A walk-behind lifting machine has fold-out legs that steady it on poor ground. This is the beam of the longer leg.

- Datum: the vertical pivot axis. The foot's axis is 835 mm away.
- The pivot turns between two horizontal plates 64.5 mm apart. A 41.3 mm sleeve is welded in at the pivot.
- A 12 mm locking pin drops through, 45 mm from the pivot toward the foot.
- Fixed stops meet its flanks 31.75 mm from the centreline.
- At the foot a 31.75 mm threaded sleeve is welded in.
- The foot pushes up with 5 kN; twice that must not bend the beam.
- Outdoors, knocked about. 300 a year.

The plates and the stops suit a 63.5 mm square section, so only the wall is open. The foot gives 5 kN × 0.79 m = 3.95 kN·m at the locking hole, the weakest open section. With a 9.53 mm wall and the hole taken out, the modulus there is about 23 cm³, giving 170 MPa. Twice the load comes to about 340 MPa, just inside S355's yield, so I would not go thinner.

Stock box section needs only a saw and a drilling jig. The beam is 897 mm long, from 30 mm behind the pivot to 32 mm past the foot.

The holes go right through both walls: 41.5 mm and 32 mm for the two sleeves, so that each can be welded top and bottom, and 13 mm for the locking pin.

The model, in FreeCAD:

```python
"""Outer arm."""

import FreeCAD as App
import Part
from FreeCAD import Vector

ARM = 63.5
ARM_WALL = 9.53
ARM_ROUND = 12.7
ARM_TAIL = 30
ARM_END_X, FOOT_X = -1227, -1195
ARMS = {"inner": ((-445, 459), 90), "outer": ((-360, 535), 120)}  # pivot and swing
ARM_SLEEVE_HOLE = 41.5
LOCK_R = 45
LOCK_HOLE = 13
SLEEVE_HOLE = 32


def oblong(width, height, radius, x):
    box = Part.makeBox(x[1] - x[0], width, height, Vector(x[0], -width / 2, -height / 2))
    return box.makeFillet(radius, [e for e in box.Edges if e.BoundBox.XLength > 1])


def holes(shape, d, points):
    drills = [Part.makeCylinder(d / 2, 2 * ARM, Vector(x, y, -ARM)) for x, y in points]
    return shape.cut(drills)


def box_tube(width, height, wall, radius, x):
    outside = oblong(width, height, radius, x)
    inside = oblong(width - 2 * wall, height - 2 * wall, radius - wall, x)
    return outside.cut(inside)


def make_outer_arm():
    return make_arm(ARMS["outer"][0])


def make_arm(pivot):
    arm = box_tube(ARM, ARM, ARM_WALL, ARM_ROUND, (ARM_END_X - pivot[0], ARM_TAIL))
    arm = holes(arm, ARM_SLEEVE_HOLE, [(0, 0)])
    arm = holes(arm, LOCK_HOLE, [(-LOCK_R, 0)])
    arm = holes(arm, SLEEVE_HOLE, [(FOOT_X - pivot[0], 0)])
    return arm


result = make_outer_arm()
Part.show(result)
```
